- Continues the wall between two poles of a 480 V, 400 A breaker beyond its line end, where bare terminals and straps come out.
- Datum: the case's end at the seam of base and cover; x outward, z forward.
- The seam holds a pocket for it: x -19 to -11, z ±16, with a neck z ±10 leading out. The slot is 4.2 mm wide at the seam and 3.6 at its ends.
- In front of and behind the neck, the case's end has a groove 4.4 mm wide and 6 deep.
- Live bars stand behind, with faces at z -71.5. A grounded plate lies in front at z 63.5.
- The longest strap comes down to the bars' level at x 73. Gas ducts beside the barrier reach z 48.
- It goes in before the cover closes. It must resist arcs and tracking.
- Two per breaker: 2,000 a year.

I hold this wall without screws. A T-shaped key lies in the pocket at the seam, and the closed cover traps it. The key's head is 31.2 mm high and its neck 16.2, so at each side 5.6 mm of shoulder catches behind the pocket's neck and stops it pulling out.

Outside, the panel reaches 75 mm from the case, just past the point where the longest strap comes down to the bars' level. It spans z -64 to 50: 7.5 mm short of the live bars, and 2 mm beyond the ducts in front. Its inner edge runs in the case's grooves, which leaves no straight gap between wall and panel.

The material is glass-polyester sheet, GPO-3, which resists arcs and tracking. At 3 mm it enters even the narrow ends of the slot. I have it routed, since a laser would char the edges and give a current a path to follow. The inner corners have a radius of 1.9 mm, so a 3 mm cutter gets round them.

CAD program (FreeCAD, mm):

```python
"""Phase barrier. Carries a wall of the case on past the line end, between two straps. z runs from the case's seam; the case's end lies at x = 140."""

import FreeCAD as App
import Part
from FreeCAD import Vector
from math import radians, tan

DRAFT = 1
CASE_SPLIT = 40
PHASE_BARRIER_T, PHASE_BARRIER_END, PHASE_BARRIER_Z, PHASE_BARRIER_R, ROUTER_R = 3, 215, (-24, 90), 6, 1.5
KEY_X = (121, 129)
KEY_HEAD = 16
KEY_NECK = 10
KEY_PLAY = 0.4
GROOVE_X = 134
SIDES = (-1, 1)


def edges_at(shape, corners):
    return [e for e in shape.Edges if any(e.CenterOfMass.distanceToPoint(Vector(x, 0, z)) < 0.01 for x, z in corners)]


inset = KEY_PLAY + KEY_HEAD * tan(radians(DRAFT))
back, shoulder = KEY_X[0] + inset, KEY_X[1] - inset
head, neck = KEY_HEAD - KEY_PLAY, KEY_NECK - ROUTER_R - KEY_PLAY
low, high = ([(back, s * head), (shoulder, s * head), (shoulder, s * neck), (GROOVE_X, s * neck), (GROOVE_X, z - CASE_SPLIT), (PHASE_BARRIER_END, z - CASE_SPLIT)]
             for s, z in zip(SIDES, PHASE_BARRIER_Z))

outline = Part.makePolygon([Vector(x, -PHASE_BARRIER_T / 2, z) for x, z in low + high[::-1] + low[:1]])
barrier = Part.Face(outline).extrude(Vector(0, PHASE_BARRIER_T, 0))
barrier = barrier.makeFillet(ROUTER_R + KEY_PLAY, edges_at(barrier, low[2:4] + high[2:4]))
barrier = barrier.makeFillet(PHASE_BARRIER_R, edges_at(barrier, [low[-1], high[-1]]))

result = barrier
Part.show(result)
```
